Design the piece that carries an assembly arm's shoulder on its column, Ø89.95. The column's axis is x = y = 0; the shoulder's upright axis is at x -130. Your part stands on a ring at z -241 and must lock anywhere over 100 mm of height. An M12 jack screw lifts it at x 40, y 64. On the shoulder axis it holds a seal Ø62 at z 142 to 149, a bearing Ø68 with its back at 153, a ring gear Ø110 at 248 (twelve M5 on Ø100) and a motor adapter at 255 (four M5 on Ø130). The link swings below z 98. A lower lug bolts on at x -55: four M8 at y ±32, z -194 and -218, two Ø6 dowels at y ±36, z -166. Two M8 buffers at x -56, y ±36, z -80, turned 16° outward, each push with 5.4 kN. A Ø20 mast stands at x 4, y -76, held by two M6 screws at z -218 and 106. An M4 screw at x -124, y -52, z 136 takes a bonding lead from the motor adapter. Tipping moment 200 N m; 12 yearly.

Column bore and shoulder axis must stay parallel, so I make sleeve and shoulder housing one casting rather than a bolted pair. Grey iron suits the thick and thin walls, damps well, and needs only a pattern and cores at this volume.

The sleeve is 370 mm long and bears on a land of nearly 60 mm at each end. Their middles are about 310 mm apart, so 200 N m becomes some 650 N at each land. Between them the bore is relieved, by less behind the buffers and the lug, where the wall must stay thick. A 6 mm slit runs the full height, and an M10 screw near each end closes it. The ears are 54 mm wide once milled, with R10 roots, because tightening bends the iron there.

The housing's underside is at about z 107, 9 mm above the link. Its bell widens to Ø146 for the ring gear and the adapter's screws. A cross boss gives each buffer a square seat. Bosses take the jack screw and cradle the mast.

The part in build123d (millimetres):

```python
"""Bracket."""

import math
from dataclasses import dataclass
from functools import cache
from build123d import *

SHOULDER_X = -130
SHOULDER_RANGE = 100
TRIP = 1
OVERRUN = 6
DRAFT, WALL, BLEND = 1.5, 8, 4
LEAD_IN = 0.5
REAMING = 0.2
CLEARANCE = {3: 3.4, 4: 4.5, 5: 5.5, 6: 6.6, 8: 9, 10: 11, 12: 14}
PITCH = {3: 0.5, 4: 0.7, 5: 0.8, 6: 1, 8: 1.25, 10: 1.5, 12: 1.75}
CUP_FIT = 0.04
DOWEL_FIT = 0.02
LUG_TAP = (8, 14)
MAST_TAP = (6, 12)
EARTH_TAP = (4, 9)
STOP_TAP = (8, 14)
BELL_TAP_DEPTH = 14
LUG_DOWEL_HOLE = (6, 11)
TIP_DOWEL_HOLE = (5, 9)
LUG_DOWEL_SEAT, TIP_DOWEL_SEAT = ((d - fit, depth) for (d, depth), fit in ((LUG_DOWEL_HOLE, DOWEL_FIT / 2), (TIP_DOWEL_HOLE, DOWEL_FIT)))  # grey iron bears half the fit
SLIT = 6
PINCH_SEAT_D = 17.5
COLUMN_D = 90
JACK_AT = (40, 64)
JACK_SCREW = (12, 140)
JACK_BOSS = (28, 30)
SLEEVE_D, SLEEVE_LOW, SLEEVE_TOP = 116, -241, 129
SLEEVE_LAND, SLEEVE_RELIEF_D = 60, 102  # cored out between two lands
SLEEVE_EAR_X, SLEEVE_EAR_W, SLEEVE_EAR_H, SLEEVE_EAR_BLEND = 91, 56, 64, 10
SLEEVE_PINCH_X, SLEEVE_SEAT_X, SLEEVE_SEAT_Y, SLEEVE_SEAT_R = 72, 63, -26, 10  # the near face of each ear is milled for its screw
SLEEVE_SCREW_Z = (SLEEVE_LOW + SLEEVE_EAR_H / 2, SLEEVE_TOP - SLEEVE_EAR_H / 2)
HOUSING_LOW, CHEEK_TOP_X, CHEEK_LOW_X, SCOOP_D = 108, -50, -39, 98
CHEEK_POCKET_X, CHEEK_POCKET_Z = -76, (SLEEVE_TOP + 2, 196)  # the cheeks are hollow from behind
LUG_W = 90
LUG_PAD_X = -55
LUG_SCREWS = [(y, z) for z in (-194, -218) for y in (-32, 32)]
LUG_DOWELS = [(y, -166) for y in (-36, 36)]
MAST_X = 4
MAST_Y = -76
MAST_D = 20
MAST_TOP = 453
MAST_BOSS_W, MAST_BOSS_H, MAST_BOSS_Y = 26, 46, -69
MAST_SCREW_Z = (SLEEVE_LOW + MAST_BOSS_H / 2, SLEEVE_TOP - MAST_BOSS_H / 2)
EARTH_AT = (-124, 136)
STOP_D = 25
STOP_L = 30
STOP_R = 55
STOP_Z = -80
STOP_SEAT, STOP_BOSS_BACK = 30, 100  # the buffers' boss: the side of each seat, and how far from the shoulder's axis it ends in the sleeve
DOG_W = 62


@dataclass(frozen=True)
class Size:
    """Sizes of the shoulder's drive; this part uses only some of them."""

    bell_d: float
    neck_d: float
    top: float  # top of the bell
    bell_low: float
    neck_top: float
    ratio: int
    ring_d: float  # strain wave set: ring gear, its width and bolt circle, how far it sinks into the bell
    ring_w: float
    ring_pcd: float
    ring_sunk: float
    teeth_d: float
    cup_l: float  # from the ring gear's seat to the cup's output face
    boss_d: float
    boss_bore: float
    boss_pcd: float
    dowel: tuple  # the cup's two dowels: diameter, length, and how deep they sit in the shaft
    input_d: float  # motor shaft, its key, and the wave generator's hub
    input_key: tuple
    input_hub: tuple
    screw: int
    room_d: float  # cored room round the cup
    shaft_d: float
    collar_d: float
    bearing: tuple  # outside diameter, width, outer ring's width, roller, its lean, rollers
    seat: float  # back of the upper outer ring
    spacer_d: float  # wide enough for the keys to pass the lip of its seal
    abutment_d: float  # the most that may bear on an inner ring beside its cage
    seal_d: float
    hub_top: float
    hub_low: float
    key: tuple  # width, height, length, depth in the shaft
    key_z: tuple
    key_angle: float
    lug_top: float
    lug_low: float
    stub_d: float
    stub_low: float
    thread: float
    cam_d: float
    cam_pin_r: float
    travel: tuple
    switch_angles: tuple  # limit switch and home switch
    adapter_d: float
    adapter_neck: float
    adapter_h: float
    adapter_pcd: float
    spigot_d: float  # the wave generator passes this bore
    motor_pcd: float
    motor_d: float
    motor_foot_d: float
    motor_angle: float

    ring_seat = property(lambda j: j.top - j.ring_sunk)
    cup_low = property(lambda j: j.ring_seat - j.cup_l)
    cup_boss_t = property(lambda j: round(0.08 * j.teeth_d))
    dowel_seat = property(lambda j: (j.dowel[0] - DOWEL_FIT, j.dowel[2]))
    bearing_d = property(lambda j: j.bearing[0])
    bearing_t = property(lambda j: j.bearing[1])
    seat_d = property(lambda j: j.bearing_d - CUP_FIT)
    cored_d = property(lambda j: j.spacer_d + 5)
    seal_floor = property(lambda j: j.seat - CAGE_ROOM - SEAL_W)
    lower_seat = property(lambda j: j.lug_top - LUG_LIP)
    dust_seal_top = property(lambda j: j.lug_top - LUG_LEDGE)
    stub_top = property(lambda j: j.lower_seat - j.bearing_t)
    cam_z = property(lambda j: j.hub_low - CAM_T)
    cam_lobe = property(lambda j: (j.switch_angles[0] - j.travel[1] - TRIP, j.switch_angles[0] - j.travel[0] + TRIP))  # it covers the limit switch over the whole travel
    cam_pins = property(lambda j: [polar(j.cam_pin_r, sum(j.cam_lobe) / 2 + side * CAM_PIN_ANGLE) for side in (-1, 1)])
    motor_z = property(lambda j: j.top + j.adapter_h)
    adapter_recess = property(lambda j: j.ring_w - j.ring_sunk + j.screw + 1)
    keyway_r = property(lambda j: j.shaft_d / 2 - j.key[3] + j.key[1] + 0.3)


SHOULDER = Size(
    bell_d=146, neck_d=104, top=255, bell_low=220, neck_top=180,
    ratio=100, ring_d=110, ring_w=14, ring_pcd=100, ring_sunk=7, teeth_d=81.3, cup_l=23.8, boss_d=52, boss_bore=26, boss_pcd=40, dowel=(5, 16, 9.5),
    input_d=14, input_key=(5, 16, 3), input_hub=(31.4, 6.2), screw=5, room_d=85,
    shaft_d=40, collar_d=52, bearing=(68, 19, 14.5, 6.6, 12.4, 22), seat=153, spacer_d=50, abutment_d=46, seal_d=62,
    hub_top=98, hub_low=-99, key=(12, 8, 50, 5), key_z=(68, -21), key_angle=90,
    lug_top=-107, lug_low=-145, stub_d=50, stub_low=-175, thread=36, cam_d=90, cam_pin_r=30, travel=(-SHOULDER_RANGE, SHOULDER_RANGE), switch_angles=(25, 62),
    adapter_d=140, adapter_neck=120, adapter_h=26, adapter_pcd=130, spigot_d=82, motor_pcd=96, motor_d=108, motor_foot_d=120, motor_angle=-45)
SEAL_W, DUST_SEAL_W, CAGE_ROOM, LUG_LEDGE, SEAT_LAND, BELL_EDGE = 7, 5, 4, 2, 17, 3
LUG_LIP = LUG_LEDGE + DUST_SEAL_W + CAGE_ROOM  # above each lower bearing a dust seal lies under a ledge
RING_SCREWS = 12
CAM_T = 6
CAM_PIN_ANGLE = 60


def outline(points, plane=Plane.XZ):
    """A closed sketch through (u, v) points; a third number rounds that corner."""
    with BuildSketch(plane) as sketch:
        Polygon(*[p[:2] for p in points], align=None)
        for u, v, radius in (p for p in points if len(p) > 2):
            fillet(sketch.vertices().sort_by_distance((u, v, 0))[0], radius)
    return sketch.sketch


def box_outline(u0, u1, v0, v1, radius=0, plane=Plane.XZ):
    corners = [(u0, v0), (u1, v0), (u1, v1), (u0, v1)]
    return outline([(*p, radius) if radius else p for p in corners], plane)


def stepped(*steps):
    """The half section of a solid of revolution, from (diameter, from, to) steps in a row."""
    side = [p for d, z0, z1 in steps for p in ((d / 2, z0), (d / 2, z1))]
    return outline([(0, steps[0][1]), *side, (0, steps[-1][2])])


def facing(at, way):
    """A place on a face, with z pointing out of it."""
    return Location(Plane(at, z_dir=way))


def polar(radius, angle, z=0.0):
    return Vector(radius * math.cos(math.radians(angle)), radius * math.sin(math.radians(angle)), z)


def circle_of(pcd, count, z, start=0.0):
    return [Pos(polar(pcd / 2, start + 360 * k / count, z)) for k in range(count)]


def drilled_depth(d, depth):
    """How deep the tap drill goes under a thread of that depth."""
    return depth + 2 * PITCH[d]


@cache
def tapped(d, depth):
    """A blind tapped hole under z = 0: the thread, the rest of the drilled hole, and the drill's point."""
    core, deep = (d - PITCH[d]) / 2, drilled_depth(d, depth)
    with BuildPart(mode=Mode.PRIVATE) as hole:
        revolve(outline([(0, 0), (d / 2, 0), (d / 2, -depth), (core, -depth), (core, -deep), (0, -deep - 0.36 * core)]), Axis.Z)
    return hole.part


@cache
def reamed(d, depth):
    """A blind reamed hole under z = 0, drilled a little deeper."""
    core = (round(d) - REAMING) / 2
    with BuildPart(mode=Mode.PRIVATE) as hole:
        revolve(outline([(0, 0), (d / 2, 0), (d / 2, -depth), (core, -depth), (core, -depth - 1), (0, -depth - 1 - 0.36 * core)]), Axis.Z)
    return hole.part


@cache
def plain(d, depth, above=0.0):
    """A round hole under z = 0, which may start above it."""
    with BuildPart(mode=Mode.PRIVATE) as hole:
        revolve(stepped((d, -depth, above)), Axis.Z)
    return hole.part


def holes(hole, places):
    return [place * hole for place in places]


def inside_corners(part, where=lambda middle: True):
    """The sharp hollow edges of a casting, which take its fillets; where picks them by their middle."""
    sides = {}
    for face in part.faces():
        for edge in face.edges():
            sides.setdefault(edge, []).append(face)
    found = []
    for edge, faces in sides.items():
        if len(faces) == 2 and edge.length > 0.01 and where(at := edge @ 0.5):
            a, b = (face.normal_at(at) for face in faces)
            if a.dot(b) < 0.98 and part.is_inside(at + (a - b).normalized() * 0.05):
                found.append(edge)
    return found


SLEEVE_SEATS = [facing((SLEEVE_PINCH_X, SLEEVE_SEAT_Y, z), (0, -1, 0)) for z in SLEEVE_SCREW_Z]


def pinch_holes(seats):
    """Seat, clearance hole and thread of the M10 screws across a slit."""
    with BuildPart() as cut:
        for seat in seats:
            with Locations(seat):
                add([plain(PINCH_SEAT_D, 0, 30), plain(CLEARANCE[10], -seat.position.Y), plain(10, 60)])
    return cut.part


def lead_in(d, z, way, size=1.0):
    """The chamfer at the mouth of a bore that opens upward (1) or downward (-1) at height z."""
    with BuildPart(mode=Mode.PRIVATE) as cone:
        revolve(outline([(0, z), (d / 2 + size, z), (d / 2 - 1, z - way * (size + 1)), (0, z - way * (size + 1))]), Axis.Z)
    return cone.part


def bell_outline(j, low, sunk=0.0):
    """Half section of a reducer's bell, down to the given height; sunk hides its neck in another body."""
    r, neck = j.bell_d / 2, j.neck_d / 2 - sunk
    return outline([(0, low), (neck, low), (neck, j.neck_top - 2 * sunk, 2 * WALL), (r, j.bell_low, WALL), (r, j.top, BELL_EDGE), (0, j.top)])


def bell_room(j, low):
    """The inside of a bell as it is cored."""
    floor, hole, room = j.seat + SEAT_LAND, j.cored_d / 2, j.room_d / 2
    return outline([(0, low), (hole, low), (hole, floor), (room, floor, 2), (room, j.top), (0, j.top)])


def bell_cuts(j, low):
    """All that is taken out of a bell, about its own axis."""
    with BuildPart() as cut:
        revolve(bell_room(j, low), Axis.Z)
        revolve(stepped((j.seal_d, j.seal_floor, j.seat), (j.seat_d, j.seat, j.ring_seat), (j.ring_d, j.ring_seat, j.top)), Axis.Z)
        add([lead_in(j.ring_d, j.top, 1, LEAD_IN), lead_in(j.bearing_d, j.seat + SEAT_LAND, 1, LEAD_IN)])
        add(holes(tapped(j.screw, BELL_TAP_DEPTH), circle_of(j.ring_pcd, RING_SCREWS, j.ring_seat)))
        add(holes(tapped(j.screw, BELL_TAP_DEPTH), circle_of(j.adapter_pcd, 4, j.top, j.motor_angle + 45)))
    return cut.part


MAST_SCREW_PLACES = [facing((MAST_X, MAST_Y + MAST_D / 2, z), (0, -1, 0)) for z in MAST_SCREW_Z]
JACK_PLACE = facing((*JACK_AT, SLEEVE_LOW), (0, 0, -1))
EARTH_PLACE = facing((EARTH_AT[0], -SHOULDER.neck_d / 2, EARTH_AT[1]), (0, -1, 0))
STOP_PLACES = [Rot(0, 0, side * (SHOULDER_RANGE + OVERRUN)) * facing((-STOP_R, -side * (DOG_W / 2 + STOP_L), STOP_Z), (0, side, 0)) for side in (1, -1)]  # about the shoulder's axis


def stop_boss():
    """Each end of this boss has a seat that is square to the link's stop dog as it arrives; it is drawn about the shoulder's axis."""
    seat, half = STOP_PLACES[1].position, STOP_SEAT / 2
    inner, outer = (seat + polar(side * half, 180 - SHOULDER_RANGE - OVERRUN) for side in (-1, 1))
    flank = [(inner.X, inner.Y), (outer.X, outer.Y, 2), (STOP_BOSS_BACK, outer.Y - 4)]
    with BuildPart() as boss:
        plan = [(inner.X - 1, 0), *flank, *[(p[0], -p[1], *p[2:]) for p in flank[::-1]]]
        extrude(outline(plan, Plane.XY.offset(STOP_Z)), STOP_SEAT, both=True)
        extrude(box_outline(0, 2 * STOP_BOSS_BACK, STOP_Z - half - 1, STOP_Z + half + 1), SLEEVE_D, both=True, taper=DRAFT, mode=Mode.INTERSECT)
    return boss.part


@cache
def bracket_skin():
    j, past = SHOULDER, 15
    with BuildPart() as sleeve:
        revolve(stepped((SLEEVE_D, SLEEVE_LOW - 2 * past, SLEEVE_TOP + 2 * past)), Axis.Z)
        for low, top in ((SLEEVE_LOW - past, SLEEVE_LOW + SLEEVE_EAR_H), (SLEEVE_TOP - SLEEVE_EAR_H, SLEEVE_TOP + past)):  # clamp ears
            extrude(box_outline(0, SLEEVE_EAR_X, low, top, WALL), SLEEVE_EAR_W / 2, both=True, taper=DRAFT)
        fillet(inside_corners(sleeve.part), SLEEVE_EAR_BLEND)
        for low, top in ((SLEEVE_LOW - past, SLEEVE_LOW + MAST_BOSS_H), (SLEEVE_TOP - MAST_BOSS_H, SLEEVE_TOP + past)):  # bosses for the mast
            boss = box_outline(MAST_X - MAST_BOSS_W / 2, MAST_X + MAST_BOSS_W / 2, low, top, BLEND, Plane.XZ.offset(COLUMN_D / 2))
            extrude(boss, -MAST_BOSS_Y - COLUMN_D / 2, dir=(0, -1, 0), taper=DRAFT)
        (x, y), (width, high) = JACK_AT, JACK_BOSS
        boss = box_outline(x - width / 2, x + width / 2, SLEEVE_LOW - past, SLEEVE_LOW + high, BLEND, Plane.XZ.offset(-SLEEVE_EAR_W / 4))
        extrude(boss, y + width / 2 - SLEEVE_EAR_W / 4, dir=(0, 1, 0), taper=DRAFT)
        add(Pos(SHOULDER_X, 0) * stop_boss())
        fillet(inside_corners(sleeve.part), BLEND - 1)
        extrude(box_outline(LUG_PAD_X - 6, 0, SLEEVE_LOW - past, j.lug_top, BLEND), LUG_W / 2, both=True, taper=DRAFT)  # pad for the lug
        extrude(box_outline(-SLEEVE_D, SLEEVE_D, SLEEVE_LOW - past, SLEEVE_TOP + 1), SLEEVE_D, both=True, taper=DRAFT, mode=Mode.INTERSECT)
        split(bisect_by=Plane.XY.offset(SLEEVE_LOW), keep=Keep.TOP)
    with BuildPart() as housing:
        with BuildSketch(Plane.XY.offset(HOUSING_LOW - past)):
            with Locations((SHOULDER_X / 2, 0)):
                SlotCenterToCenter(-SHOULDER_X, j.neck_d)
        extrude(amount=j.top - HOUSING_LOW + past)
        side = outline([(SHOULDER_X - j.bell_d, HOUSING_LOW - 1), (CHEEK_LOW_X + 1, HOUSING_LOW - 1, BLEND + 2), (CHEEK_TOP_X + 1, j.top + past), (SHOULDER_X - j.bell_d, j.top + past)])
        extrude(side, j.bell_d / 2, both=True, taper=DRAFT, mode=Mode.INTERSECT)
        with BuildPart(mode=Mode.PRIVATE) as bell:
            revolve(bell_outline(j, j.neck_top - 30, sunk=3), Axis.Z)
        add(Pos(SHOULDER_X, 0) * bell.part)
    with BuildPart() as bracket:
        add([sleeve.part, housing.part])
    return bracket.part


def sleeve_bore(d):
    """The sleeve's inside with its lands at that diameter, and the scoop that clears the column above it."""
    r, wide = d / 2, SLEEVE_RELIEF_D / 2
    low, high, pad, boss = SLEEVE_LOW + SLEEVE_LAND, SLEEVE_TOP - SLEEVE_LAND, COLUMN_D / 2 + 1.5, STOP_Z + STOP_D / 2
    return outline([(0, SLEEVE_LOW - 1), (r, SLEEVE_LOW - 1), (r, low - (pad - r)), (pad, low), (pad, boss), (wide, boss + 12),
                    (wide, high - wide + COLUMN_D / 2), (r, high - r + COLUMN_D / 2), (r, SLEEVE_TOP - 2), (SCOOP_D / 2, SLEEVE_TOP - 2, 2), (SCOOP_D / 2, SHOULDER.top + 1), (0, SHOULDER.top + 1)])


def sleeve_slit():
    return box_outline(0, SLEEVE_EAR_X + 1, SLEEVE_LOW - 6, SLEEVE_TOP + 2)


@cache
def cheek_pocket():
    with BuildPart() as pocket:
        extrude(box_outline(CHEEK_POCKET_X, 0, *CHEEK_POCKET_Z), SHOULDER.neck_d / 2 - WALL, both=True)
        fillet(pocket.edges(), BLEND + 2)
    return pocket.part


j = SHOULDER
with BuildPart() as bracket:
    add(bracket_skin())
    revolve(sleeve_bore(COLUMN_D), Axis.Z, mode=Mode.SUBTRACT)
    add([lead_in(COLUMN_D, SLEEVE_LOW, -1), cheek_pocket(), Pos(SHOULDER_X, 0) * bell_cuts(j, HOUSING_LOW - 5)], mode=Mode.SUBTRACT)
    extrude(sleeve_slit(), SLIT / 2, both=True, mode=Mode.SUBTRACT)
    with BuildSketch(Plane.XY.offset(SLEEVE_LOW)):
        with Locations((SLEEVE_SEAT_X + 20, SLEEVE_SEAT_Y - SLEEVE_SEAT_R)):
            SlotCenterToCenter(40, 2 * SLEEVE_SEAT_R)
    extrude(amount=SLEEVE_TOP - SLEEVE_LOW + 2, mode=Mode.SUBTRACT)
    add([pinch_holes(SLEEVE_SEATS), JACK_PLACE * plain(JACK_SCREW[0], JACK_BOSS[1] + 1)], mode=Mode.SUBTRACT)
    extrude(box_outline(LUG_PAD_X - 10, LUG_PAD_X, SLEEVE_LOW - 1, j.lug_top + 1), LUG_W, both=True, mode=Mode.SUBTRACT)
    add(holes(tapped(*LUG_TAP), [facing((LUG_PAD_X, y, z), (-1, 0, 0)) for y, z in LUG_SCREWS]), mode=Mode.SUBTRACT)
    add(holes(reamed(*LUG_DOWEL_SEAT), [facing((LUG_PAD_X, y, z), (-1, 0, 0)) for y, z in LUG_DOWELS]), mode=Mode.SUBTRACT)
    add(holes(tapped(*STOP_TAP), [Pos(SHOULDER_X, 0) * p for p in STOP_PLACES]), mode=Mode.SUBTRACT)
    with Locations((MAST_X, MAST_Y, 0)):  # the mast's cradle
        Cylinder(MAST_D / 2, 2 * MAST_TOP, mode=Mode.SUBTRACT)
    add([*holes(tapped(*MAST_TAP), MAST_SCREW_PLACES), *holes(plain(6, 0, 3), MAST_SCREW_PLACES), EARTH_PLACE * tapped(*EARTH_TAP)], mode=Mode.SUBTRACT)

result = bracket.part
```
